Operators watch the food through this cover while outside air presses on it with 0.1 N/mm². Measure x from the machine's middle and y back from its front. A gasket for a groove 8 mm wide and 6 deep runs underneath on a 350 x 452 mm path with 32 mm corners, centred at y = 245. Food needs 35 mm of height above the underside over 190 x 200 mm, centred at y = 282. A 240 mm wide hinge plate lies on top from y = 481 back, on M6 screws at x = ±35 and ±105, y = 497, in steel sleeves 8 mm across and 16 long; their 5 mm stack of head and washer must not protrude below. A lug's M8 stud at x = 0, y = 494 has a sleeve 11 across and 22 long. A sealing jaw hangs on M4 screws at x = ±131, y = 87, under 16 mm sealing washers. A 6 x 3 mm magnet sits below at x = 152, y = 497. The body is 415 x 540 mm. Yearly need: 2,000.

The cover must be clear and stiff, and 2,000 a year doesn't pay for a mould this large. I form cast acrylic sheet, 25 mm thick, which thins to about 23.5 on average. As a flat plate on its gasket it would see 0.41 x 0.1 x 350² / 23.5² = 9 MPa, low for acrylic. The dome and holes change that figure, so a vacuum proof test follows.

The dome rises 40 mm, with sides leaning 30 degrees from upright and large radii, which suit forming and wiping. The groove is routed after forming, with 1 mm root radii because acrylic cracks from sharp corners.

Sheet thickness varies, but the sleeves need a fixed length. I therefore mill the hinge seat and the two washer seats to 22 mm. Recesses 6 mm deep hide the M6 heads and leave exactly 16 mm for their sleeves. The holes are 1 mm larger than the sleeves, so the acrylic can expand. It carries no threads.

The part in CadQuery (millimetres):

```python
"""Lid. Origin: the middle of its underside, 267 mm behind the machine's front; z points up."""

from math import radians, tan
import cadquery as cq

DEPTH = 540
TUB_Y = 245
LID = (386, 528)
LID_Y = 267
LID_CORNER = 5
LID_BEVEL = 1.5
LID_T = 23.5
LID_FACED, LEAF_SEAT, LEAF_SEAT_R = 22, (248, 477), 7  # under the leaf and the washers the lid is milled to one thickness, whatever the cast sheet's
DOME, DOME_Y, DOME_CORNER = (284, 312), 282, 66
DOME_H, DOME_DRAFT, DOME_TOP_R, DOME_FOOT_R = 40, 30, 35, 29
GASKET, GASKET_CORNER, GROOVE_W, GROOVE_DEPTH, ROOT_R = (350, 452), 32, 8, 6, 1
LID_SCREWS, LID_SCREW_Y, LID_SEAT = (-105, -35, 35, 105), 497, (20.5, 6)
LID_SLEEVE, CLEVIS_SLEEVE, SLEEVE_PLAY = 8, 11, 1  # steel sleeves take the bolts' squeeze off the acrylic
MAGNET, MAGNET_AT = (6, 3), (152, 497)
CHANNEL_SCREW_X = 131
CHANNEL_HOLE = 6
WASHER_SEAT = 18
CLEVIS_Y = 494
BAR_Y = 87


def rounded_rect(width, height, radius):
    return cq.Sketch().rect(width, height).vertices().fillet(radius)


def lid_form(over, margin):
    """All that lies below the lid's underside, or below a face so far over it, on a plate 10 thick."""
    spread = over * tan(radians(45 - DOME_DRAFT / 2))
    dome = (
        cq.Workplane("XY", origin=(0, DOME_Y - LID_Y, over))
        .placeSketch(rounded_rect(DOME[0] + 2 * spread, DOME[1] + 2 * spread, DOME_CORNER + spread))
        .extrude(DOME_H, taper=DOME_DRAFT)
    )
    form = (
        cq.Workplane("XY", origin=(0, 0, -10))
        .box(LID[0] + 2 * margin, LID[1] + 2 * margin, 10 + over, centered=(True, True, False))
        .union(dome)
        .faces(">Z").edges().fillet(DOME_TOP_R + over)
    )
    brim = form.faces("|Z").faces(">Z[1]").val()
    return form.newObject(brim.innerWires()).edges().fillet(DOME_FOOT_R - over)


def leaf_seat():
    """The flat under the hinge leaf; it runs out over the lid's rear edge."""
    length = DEPTH - LEAF_SEAT[1]
    return (
        cq.Workplane("XY", origin=(0, LEAF_SEAT[1] - LID_Y + length / 2, LID_FACED))
        .placeSketch(rounded_rect(LEAF_SEAT[0], length, LEAF_SEAT_R))
        .extrude(LID_T)
    )


LID_HOLES = [*[(x, LID_SCREW_Y - LID_Y, LID_SLEEVE + SLEEVE_PLAY) for x in LID_SCREWS], (0, CLEVIS_Y - LID_Y, CLEVIS_SLEEVE + SLEEVE_PLAY),
             *[(s * CHANNEL_SCREW_X, BAR_Y - LID_Y, CHANNEL_HOLE) for s in (-1, 1)]]

lid = lid_form(LID_T, 0).cut(lid_form(0, 0)).edges("|Z").fillet(LID_CORNER)
brims = lid.faces("|Z").filter(lambda face: face.Center().z < LID_T + 1).vals()
lid = lid.newObject([edge for face in brims for edge in face.outerWire().Edges()]).chamfer(LID_BEVEL)

groove_plane = cq.Workplane("XY", origin=(0, TUB_Y - LID_Y, 0))
groove_core = groove_plane.placeSketch(
    rounded_rect(GASKET[0] - GROOVE_W, GASKET[1] - GROOVE_W, GASKET_CORNER - GROOVE_W / 2)
).extrude(GROOVE_DEPTH)
groove = (
    groove_plane
    .placeSketch(rounded_rect(GASKET[0] + GROOVE_W, GASKET[1] + GROOVE_W, GASKET_CORNER + GROOVE_W / 2))
    .extrude(GROOVE_DEPTH)
    .cut(groove_core)
    .faces(">Z").edges().fillet(ROOT_R)
)
lid = lid.cut(groove)

screw_seats = (
    cq.Workplane("XY")
    .pushPoints([(x, LID_SCREW_Y - LID_Y) for x in LID_SCREWS])
    .circle(LID_SEAT[0] / 2)
    .extrude(LID_SEAT[1])
    .faces(">Z").edges().fillet(ROOT_R)
)
lid = lid.cut(screw_seats)

washer_seats = (
    cq.Workplane("XY", origin=(0, 0, LID_FACED))
    .pushPoints([(-CHANNEL_SCREW_X, BAR_Y - LID_Y), (CHANNEL_SCREW_X, BAR_Y - LID_Y)])
    .circle(WASHER_SEAT / 2)
    .extrude(LID_T)
)
lid = lid.cut(leaf_seat()).cut(washer_seats)

for x, y, d in LID_HOLES:
    lid = lid.cut(cq.Workplane("XY").moveTo(x, y).circle(d / 2).extrude(LID_T))

magnet_pocket = (
    cq.Workplane("XY")
    .moveTo(MAGNET_AT[0], MAGNET_AT[1] - LID_Y)
    .circle(MAGNET[0] / 2 + 0.05)
    .extrude(MAGNET[1])
)
result = lid.cut(magnet_pocket)
```
